- Lets a finger lift the pawl of a costume handcuff without a key.
- Datum: its pivot, x toward the chain.
- Pin: 4.35 mm, with 1.51 mm of height between its step and the front plate.
- Pawl: pivots at (-10.4, 11.8). Its ledge runs from (-5.1, 5.5) to (-3.6, 3.7) when seated, and must be pushed until the pawl has turned 11.6 degrees.
- Case wall: a slot from x = -9.3 to 2.3. The wall's outer face is 8.6 mm from the pivot at the chain end of the stroke and 12 mm at the other end.
- The finger moves at most 10 mm, and the first third of the stroke must not touch the pawl.
- Load: 15 N on the finger end in use, 40 N against a blocked pawl.
- Skin contact, sweat. 400,000 a year.

With 1.51 mm of height, a flat blank of 1.21 mm DC01 fits with 0.3 mm to spare. It is pierced and blanked, then chromed.

The hub is 7.6 mm across with a 4.5 mm hole. The tab is 3.4 mm wide and ends 13.7 mm out, so it still stands 1.7 mm proud at the far end of the slot. Over 34.7 degrees its end moves 8.3 mm. The inner finger is 2 mm wide, reaches 7.4 mm and sits 246 degrees round from the tab, so it starts clear of the ledge.

The blocked push decides the roots. Forty newtons at 12 mm put 40 × 12 / 6.4 = 75 N on the finger. With a square root that gives 75 × 2.7 / 0.81 = 250 MPa, more than soft strip can be relied on to bear. A 2 mm flare into the hub brings it to about 160 MPa. The tab flares with 8 mm radius.

CAD program (CadQuery, mm):

```python
"""Release lever."""

import math

import cadquery as cq

SHEET = 1.21  # 18 gauge: plates and levers
RELEASE_HOLE = 4.5
TAB_LONG = 12
TAB_WIDE = 3.4
HUB_R, FINGER_LONG, FINGER_WIDE, FINGER_ANGLE = 3.8, 6.4, 2, 156
TAB_ROOT, FINGER_ROOT = 8, 2  # tab and finger flare into the hub, to bear a thumb against the set lock


def polar(r, angle):
    return cq.Vector(r * math.cos(math.radians(angle)), r * math.sin(math.radians(angle)), 0)


def fingers(hub_r, *sizes):
    """A hub with round-ended fingers, each as length, width, angle and the radius at its root."""
    body = cq.Workplane("XY").circle(hub_r).extrude(SHEET)
    for long, wide, angle, root in sizes:
        middle = polar(long / 2, angle)
        finger = (
            cq.Workplane("XY")
            .center(middle.x, middle.y)
            .slot2D(long + wide, wide, angle)
            .extrude(SHEET)
        )
        base = polar(hub_r, angle)
        body = body.union(finger)
        body = body.edges("|Z").sort(lambda e: (e.Center() - base).Length)[:2].fillet(root)
    return body


lever = (
    fingers(HUB_R, (TAB_LONG, TAB_WIDE, -90, TAB_ROOT), (FINGER_LONG, FINGER_WIDE, FINGER_ANGLE, FINGER_ROOT))
    .faces(">Z")
    .workplane(origin=(0, 0, 0))
    .hole(RELEASE_HOLE)
)

result = lever
```
